- A large lit push button on a toy's flank, for a child of two.
- Datum: skin at the button's centre; z outward along the push; x toward the tail, y toward the back.
- Opening: 25.5 × 22.5 mm with nearly half-round ends, in a shell 2.2 mm thick. A rim 2 mm wide round the opening stands 0.8 mm above the skin. The skin leans 27° about x and 7° about y.
- A rubber key, 4.2 mm across, has its top at z = −15.9. Stroke 0.9 mm; the key returns the button.
- A lamp on the board beside the key must light the whole face.
- It goes in from inside, and must not come out under a child's fingers.
- Hard knocks, saliva.
- 200,000 a year.

Light through the face and knocks on it both point to tinted polycarbonate, moulded as a thin cap.

The body is 24.9 × 21.9 mm at the skin, about 0.3 mm clear of the opening all round. The face is part of a sphere of 34 mm radius, tilted with the skin, so it stands 4.5 mm proud at the centre although the flank leans. Face and walls are 1.5 mm thick, which keeps the glow even except in the middle: the post is 3.6 mm thick where it meets the face, and will leave a sink mark and a darker spot there. A cross of two ribs, 0.9 mm thick at the face, should replace the round post before the mould is cut, to keep both faint. An outline raised 0.5 mm lets the shape be felt.

A post 3.2 mm across runs from the face to z = −15.9 and just touches the key. It is slim enough to leave the lamp's light room.

Two ears reach 1.8 mm beyond the walls and lie against the inside of the shell. They stop the button from coming out, and one of them takes the gate where it cannot be seen. The inner edge of the lens has a 0.8 mm radius.

The model, in FreeCAD:

```python
"""Round button."""

import math
import FreeCAD as App
import Part
from FreeCAD import Vector

WALL, DRAFT, SKIN_DRAFT = 2.2, 0.6, 0.026  # shells; degrees on ribs and bosses; slope of the skin at a parting
COVE = 0.8
TORSO_ROWS = [(-140, 0, 58, 58, 58, 2.2, 2.3), (-132, 17, 39, 51, 74, 2.2, 2.5), (-118, 27, 20, 42, 75, 2.3, 2.8), (-100, 34, 0, 32, 70, 2.6, 3),
              (-62, 43, -28, 16, 69, 2.7, 2.9), (-30, 47, -41, 7, 69, 2.7, 2.6), (0, 48, -44, 4, 69, 2.7, 2.4), (34, 46, -36, 8, 69, 2.7, 2.4),
              (58, 41, -20, 13, 71, 2.5, 2.4), (74, 35, -5, 23, 83, 2.4, 2.5), (86, 29, 12, 49, 95, 2.1, 2.3), (100, 27.5, 30.5, 66, 108, 2, 2.1),
              (116, 27, 49, 84, 125, 2, 2)]
BOARD_T = 1.6
DOME_H = 4.0
BUTTONS = {"Round": ((34, 39, 48), (27, -7), (12.5, 11, 10.9))}  # place; slope and yaw; half length, half width and corner radius
BUTTON_CROWN = 34
BUTTON_PROUD = 4.5
BUTTON_RIM = 4.6
SYMBOL_INSET = 4.2
SYMBOL_LINE = 1.6
KEY_BOARD_Y = 17.5


def sculpted(rows, wall, along=90, around=48, past=3.0):
    """The inside skin of the upper half of a smooth body along X, which runs past the parting.
    A row is x, half width, bottom, parting, top, and fullness above and below (2 is an ellipse)."""
    xs = [float(r[0]) for r in rows]
    spans, fullness = Part.BSplineCurve(), Part.BSplineCurve()
    spans.interpolate(Points=[Vector(r[1] ** 2, (r[4] - r[3]) ** 2, r[3]) for r in rows], Parameters=xs)
    fullness.interpolate(Points=[Vector(r[0], r[5], 0) for r in rows], Parameters=xs)

    def sizes(x):
        p = spans.value(x)
        return p.z, math.sqrt(max(p.x, 0.01)), math.sqrt(max(p.y, 0.01))

    def point(x, turn):
        mid, half, high = sizes(x)
        n = fullness.value(x).y
        if 0 <= turn <= math.pi:
            c, s = math.cos(turn), math.sin(turn)
            r = (abs(c) ** n + abs(s) ** n) ** (-1 / n)
            c, s = r * c, r * s
        else:
            c, s = math.copysign(1, math.pi / 2 - turn), min(turn, math.pi - turn)
        return Vector(x, (half - min(SKIN_DRAFT * high, half / 4) * s) * c, mid + high * s)

    def inset(x, turn):
        p = point(x, turn)
        normal = (point(x, turn + 1e-3) - p).cross(point(x + 1e-3, turn) - p)
        return p - normal * (wall / normal.Length)

    fine = [xs[0] + (xs[-1] - xs[0]) * (1 - math.cos(math.pi * k / 400)) / 2 for k in range(401)]
    fine = [x for x in fine if min(sizes(x)[1:]) > 1 + wall]
    run = [0.0]
    for a, b in zip(fine, fine[1:]):
        run.append(run[-1] + math.hypot(b - a, max(abs(u - v) for u, v in zip(sizes(a), sizes(b)))))
    sections = []
    for k in range(along + 1):
        s = run[-1] * k / along
        i = min(sum(1 for r in run if r <= s) - 1, len(run) - 2)
        x = fine[i] + (fine[i + 1] - fine[i]) * (s - run[i]) / (run[i + 1] - run[i])
        extra = past / math.hypot(sizes(x)[2], past)
        points = [inset(x, (math.pi + 2 * extra) * j / around - extra) for j in range(around + 1)]
        if k in (0, along):
            points = [Vector(points[around // 2].x, p.y, p.z) for p in points]
        sections.append(points)
    skin = Part.BSplineSurface()
    skin.approximate(Points=sections, DegMin=3, DegMax=3, Continuity=2, Tolerance=0.06, ParamType="ChordLength")
    return skin.toShape()


def post(at, d, tip, root, draft=DRAFT):
    """A round boss or core pin along Z: d across at its tip, wider at its root."""
    wide = d / 2 + abs(root - tip) * math.tan(math.radians(draft))
    return Part.makeCone(d / 2, wide, abs(root - tip), Vector(*at, tip), Vector(0, 0, root - tip))


def contour(outline, grow=0.0, z=0.0):
    """A rounded rectangle, anticlockwise, moved outward by grow."""
    x, y, r = (size + grow for size in outline)
    ends = []
    for sx, sy, start in ((1, -1, -90), (1, 1, 0), (-1, 1, 90), (-1, -1, 180)):
        angles = [math.radians(start + a) for a in (0, 45, 90)]
        ends.append([Vector(sx * (x - r) + r * math.cos(a), sy * (y - r) + r * math.sin(a), z) for a in angles])
    edges = []
    for here, following in zip(ends, ends[1:] + ends[:1]):
        edges.append(Part.Arc(*here).toShape())
        edges.append(Part.LineSegment(here[-1], following[0]).toShape())
    return Part.Wire(edges)


def slab(outline, tip, root, grow=0.0, draft=DRAFT):
    """A wall, rib or pocket along Z: the outline at its tip, wider at its root."""
    if not draft:
        return Part.Face(contour(outline, grow, tip)).extrude(Vector(0, 0, root - tip))
    wide = grow + abs(root - tip) * math.tan(math.radians(draft))
    return Part.makeLoft([contour(outline, grow, tip), contour(outline, wide, root)], True, True)


def button_place(name):
    turn = App.Rotation(Vector(-1, 0, 0), Vector(0, 0, 1), Vector(0, 1, 0), "ZXY")
    return App.Placement(Vector(*BUTTONS[name][0]), turn)


name = "Round"

centre, (slope, yaw), outline = BUTTONS[name]
tilt = App.Placement(Vector(0, 0, 0), App.Rotation(Vector(1, 0, 0), -slope) * App.Rotation(Vector(0, 1, 0), yaw))
reach = KEY_BOARD_Y + BOARD_T + DOME_H - centre[1]
half = outline[0]

# The poles and seam of each sphere stay clear of the button
crown_place = tilt * App.Placement(Vector(0, 0, BUTTON_PROUD - BUTTON_CROWN),
                                   App.Rotation(Vector(1, 0, 0), 90) * App.Rotation(Vector(0, 0, 1), -90))
crown = [Part.makeSphere(BUTTON_CROWN - t).transformed(crown_place.toMatrix()) for t in (0, 1.5, -0.5)]

part = slab(outline, 12, -14, -0.2).common(crown[0])
symbol = slab(outline, 12, -3, -SYMBOL_INSET, 0).cut(slab(outline, 12, -3, -SYMBOL_INSET - SYMBOL_LINE, 0))
part = part.fuse(symbol.common(crown[2])).removeSplitter()

# Two ears bear on the inside of the shell
skin = sculpted(TORSO_ROWS, WALL + 0.05, 120, 48, 4.0).transformed(button_place(name).inverse().toMatrix())
bar = Part.makeBox(2 * (half + 1.8), 4, 8, Vector(-half - 1.8, -2, -8))
pieces, _ = bar.generalFuse([skin])
ears = min(pieces.Solids, key=lambda s: s.CenterOfMass.z)
part = part.fuse(ears).removeSplitter()

below = Part.makeBox(60, 60, 30 - BUTTON_RIM, Vector(-30, -30, -30))
part = part.cut(below.transformed(tilt.toMatrix()))

room = slab(outline, 12, -14, -1.7).common(crown[1]).Solids[0]
ceiling = [f for f in room.Faces if isinstance(f.Surface, Part.Sphere)][0]
room = room.makeFillet(COVE, ceiling.Edges)
part = part.cut(room.cut(post((0, 0), 3.2, reach, 8)))
part = part.fuse(post((0, 0), 3.2, reach, 1)).removeSplitter()

result = part
Part.show(result)
```
